- Joins a drone's hollow plastic arm to the metal frame in its body.
- Datum: the arm's centre line where it leaves the body; y outward, x across, z up.
- Frame side: two 3 mm plates stand against the part at x = ±30. Each has holes for 4 mm spring pins, 16 long, at y = -38 and -14, z = 0, and for M4 screws at y = -38 and -16, z = ±9.
- Arm side: two arm halves close over it, with seats 16.1 above and below the centre. M5 screws pass down at x = ±23, y = 14; M4 screws pass up at x = ±7.5, y = 79.
- A cable bundle runs alongside. It leaves free 39 mm from the centre at y = 14, 33 at y = 45 and 25 at y = 80.
- Load: 194 N of lift, and 62 N m of bending at the pins.
- Outdoors, damp. 200 a year.

The bending decides the body end. Two pins on each side, 24 mm apart, take 62,000 / (2 x 24) = 1.3 kN each, plus a quarter of the lift. The cheeks there are 7 mm thick, so the bearing pressure is 1,340 / (4 x 7) = 48 MPa, and the M4 screws get 7 mm of thread.

I mill it from 6061-T6 and anodise it against the damp. At 200 a year a casting tool isn't worth it, and the pin holes need a jig anyway.

The outline is 60 mm wide between the plates and tapers to 30 mm, which leaves the cables their room. It is 32 mm high, so 0.1 mm remains for adhesive above and below.

One large window takes out the middle. Metal stays where screws pass: a 12.5 mm wall round each M5 and a 13 mm block round the two M4. Elsewhere the walls go down to 2.5 mm. The window's corners have a 5.5 mm radius, so a stout cutter can reach through the full height.

The part in build123d (millimetres):

```python
"""Root fitting. One end stands between the body frame's two plates, the other is bonded and bolted between the arm's halves"""

from build123d import *

CLEAR = {2.5: 2.9, 3: 3.4, 4: 4.5, 5: 5.5}  # clearance holes, ISO 273
FITTING_H, FITTING_WALL, FITTING_SIDE = 32, 2.5, 7  # root fitting
FITTING_ROWS = [(30, -46), (30, 24), (15, 66), (15, 86)]  # half width, y
TOP_SCREW, UNDER_SCREW = (23, 14), (7.5, 79)  # M5 from above, M4 from below; each goes through the fitting into the other half
SIDE_SCREWS = [(y, z) for y in (-38, -16) for z in (-9, 9)]
SIDE_PINS, PIN_D, PIN_L = (-38, -14), 4, 16  # spring pins set the arm's angle and take its moment


def facing(origin, z_dir, x_dir=None):
    return Plane(origin=origin, x_dir=x_dir, z_dir=z_dir).location


def pair(x, y):
    return [(x, y), (-x, y)]


def fitting_window():
    (half, back), (_, knee), (slim, neck), _ = FITTING_ROWS
    thick, boss, w = half - FITTING_SIDE, TOP_SCREW[0] - 5.5, FITTING_WALL
    side = [(thick, back + w), (thick, -6), (boss, 4), (boss, knee), (slim - w, neck - 16), (slim - w, UNDER_SCREW[1] - 6)]
    with BuildSketch() as window:
        Polygon(*side, *[(-x, y) for x, y in side[::-1]], align=None)
        fillet(window.vertices(), 5.5)
    return window.sketch


with BuildPart() as part:
    with BuildSketch() as outline:
        Polygon(*FITTING_ROWS, *[(-x, y) for x, y in FITTING_ROWS[::-1]], align=None)
        fillet(outline.vertices().group_by(Axis.Y)[1] + outline.vertices().group_by(Axis.Y)[2], 20)
        chamfer(outline.vertices().group_by(Axis.Y)[-1], 1)
        add(fitting_window(), mode=Mode.SUBTRACT)
        for screw, size in ((TOP_SCREW, 5), (UNDER_SCREW, 4)):
            with Locations(*pair(*screw)):
                Circle(CLEAR[size] / 2, mode=Mode.SUBTRACT)
    extrude(amount=FITTING_H / 2, both=True)
    with Locations(*[facing((m * FITTING_ROWS[0][0], y, z), (m, 0, 0)) for m in (1, -1) for y, z in SIDE_SCREWS]):
        Hole(4 / 2, FITTING_SIDE + 1)
    with Locations(*[facing((m * FITTING_ROWS[0][0], y, 0), (m, 0, 0)) for m in (1, -1) for y in SIDE_PINS]):
        Hole(PIN_D / 2, PIN_L)

result = part.part
```
